- On a folding drone arm, a hand-turned sleeve locks the hinge. Once loosened, it must stay on the arm; this part stops it.
- Datum: the hinge face, measured outward along the arm.
- The part sits on a plain aluminium cylinder, 27 mm across, which ends at 32 mm. Its stop face lies at 20.5 mm.
- The sleeve's inner shoulder runs from 27.5 to 31.6 mm diameter. It slides 13.5 mm and then meets the stop face.
- Beyond that shoulder the sleeve's bore is 31.6 mm, widening to 32 mm at its mouth. It must pass over the part freely.
- Allow for a 100 N pull by hand, in rain and salt spray.
- Four an aircraft, 60,000 a year.

The space is a narrow gap between a 27 mm cylinder and a 31.6 mm bore, so there is no room for a screw. I make a plain ring, moulded in glass-filled nylon and bonded on.

Its stop face is 31.1 mm across, which clears the sleeve's bore by 0.25 mm a side. About 1.8 mm of its width meets the sleeve's shoulder, all the way round.

The ring is 9 mm long and so ends 2.5 mm before the cylinder does. That gives a bond of π × 27 × 9 = 763 mm², and a 100 N pull loads it with only 0.13 MPa.

The bore has 0.05 mm a side for glue at the outer end and 0.15 mm at the stop face. The outside narrows slightly toward the outer end, whose edge is rounded by 1 mm.

The part in build123d (millimetres):

```python
"""Stop ring. z runs outward along the arm from the stop face, which lies 20.5 mm from the hinge face."""

import math
from build123d import *

HERE = Location()
BOND = 0.1  # glue line, a side
SOCKET_D = 27
STOP_RING_L = 9


def outline(corners, inset=0.0, z=0.0):
    """A face from corners (x, y) or (x, y, radius), with every side moved in by inset."""
    points = [Vector(c[0], c[1], z) for c in corners]
    sense = math.copysign(1, sum(a.cross(b).Z for a, b in zip(points, points[1:] + points[:1])))
    bends = []
    for k, point in enumerate(points):
        come, go = (point - points[k - 1]).normalized(), (points[(k + 1) % len(points)] - point).normalized()
        point += Vector(0, 0, sense).cross(come + go) * (inset / (1 + come.dot(go)))
        turn = sense * math.atan2(come.cross(go).Z, come.dot(go))
        radius = max(corners[k][2] - inset * math.copysign(1, turn), 0.4) if len(corners[k]) > 2 else 0
        reach = radius * math.tan(abs(turn) / 2)
        bends.append((point - come * reach, come, point + go * reach))
    edges = []
    for (start, come, end), (following, _, _) in zip(bends, bends[1:] + bends[:1]):
        if (end - start).length > 1e-6:
            edges.append(Edge.make_tangent_arc(start, come, end))
        if (following - end).length > 1e-6:
            edges.append(Edge.make_line(end, following))
    return Face(Wire(edges))


def feature(solids, at, mode):
    """Adds or cuts solids at each place in the part being built, and hands them back."""
    placed = [solid.moved(place) for place in (at if isinstance(at, list) else [at]) for solid in solids]
    if mode != Mode.PRIVATE:
        add(placed, mode=mode)
    return placed


def spun(profile, at=HERE, mode=Mode.ADD, arc=360):
    """A profile of corners (r, z) revolved about z."""
    return feature([Solid.revolve(Rot(0, 0, -arc / 2 * (arc < 360)) * Rot(90, 0, 0) * outline(profile), arc, Axis.Z)], at, mode)


r = SOCKET_D / 2 + BOND / 2
with BuildPart() as ring:
    spun([(r + 0.1, 0), (r + 2, 0), (r + 1.8, STOP_RING_L, 1), (r, STOP_RING_L)])

result = ring.part
```
